The front head of a sewer robot tilts about one horizontal axis, and this part is its pivot. From the middle of the machine, two 12 mm cheeks with reamed 25 mm holes have their outer faces at 93 mm on each side, and just outside them the head's two 25 mm bronze bushes reach from 94 to 135 mm; a standard keeper plate, 6 mm thick, is screwed to the inner face of one cheek and must stop the part from turning or sliding. Each bush loads it with up to 11 kN while the head swings slowly through 18° in wet grit, grease must reach both bushes from outside, the part must come out sideways for repairs, and ten are needed a year.

One pin through both cheeks keeps the two bushes in line, and it can be drawn out to one side. It is 278 mm long, so its ends stand just clear of the bushes, and it is ground 0.04 mm under 25 mm.

The bushes load it outside the cheeks: 11 kN × 28 mm = 308 N m. The keeper's slot, 6.2 mm wide and 4 mm deep, lies between the cheeks where this moment acts in full. The section left there, about 1,170 mm³, sees some 265 MPa. Mild steel would yield, so the pin is turned from 42CrMo4.

Each end is drilled 26 mm deep and tapped M6 for a grease nipple. A 3 mm cross hole, 116 mm from the middle, leads the grease to about the middle of each bush. Long chamfers guide the pin through four bores.

CAD program (CadQuery, mm):

```python
"""Tilt pin. Runs through both cheeks. A keeper lies in its slot, and each end takes grease to its bush.
Drawn upright: z runs along the pin to the left, from the middle of the machine, and -y is down."""

import cadquery as cq

COARSE = {3: 0.5, 4: 0.7, 5: 0.8, 6: 1, 8: 1.25, 10: 1.5, 12: 1.75, 16: 2, 20: 2.5}  # thread pitches
LUG_T = 12
CHEEK_OUT = 93
PIN_D = 25
BOSS_L = 40
BUSH_FLANGE = 2
TILT_PLAY = 0.8
KEEPER = (60, 25, 6)
KEEPER_SLOT = (6.2, 4)
GREASE_DEPTH, NIPPLE_TAP = 26, 8


def lathe(profile):
    """Revolves (radius, z) points about z."""
    return cq.Workplane("XZ").polyline(profile).close().revolve(360, (0, 0), (0, 1))


BUSH_Y = CHEEK_OUT + BUSH_FLANGE + TILT_PLAY
PIN_HALF, PIN_FIT, GREASE_Y = round(BUSH_Y + BOSS_L + 3), 0.04, round(BUSH_Y + BOSS_L / 2)
KEEPER_Y = CHEEK_OUT - LUG_T - KEEPER[2] / 2

r, (width, depth) = (PIN_D - PIN_FIT) / 2, KEEPER_SLOT
pin = lathe([(0, -PIN_HALF), (r - 1.5, -PIN_HALF), (r, 3 - PIN_HALF), (r, PIN_HALF - 3), (r - 1.5, PIN_HALF), (0, PIN_HALF)])

keeper_slot = (
    cq.Workplane("XY", origin=(0, depth - PIN_D / 2, KEEPER_Y))
    .box(2 * PIN_D, PIN_D, width, centered=(True, False, True))
    .translate((0, -PIN_D, 0))
)

# Tapped bore from the left end, and the cross hole down to the bush
d = 6
core = (d - COARSE[d]) / 2
bore = lathe([
    (0, PIN_HALF - GREASE_DEPTH - 0.6 * core),
    (core, PIN_HALF - GREASE_DEPTH),
    (core, PIN_HALF - NIPPLE_TAP),
    (d / 2, PIN_HALF - NIPPLE_TAP),
    (d / 2, PIN_HALF),
    (0, PIN_HALF),
])
cross_hole = cq.Workplane("XZ", origin=(0, 0, GREASE_Y)).circle(3 / 2).extrude(PIN_D)
greaseway = bore.union(cross_hole)

result = pin.cut(keeper_slot).cut(greaseway).cut(greaseway.mirror("XY"))
```
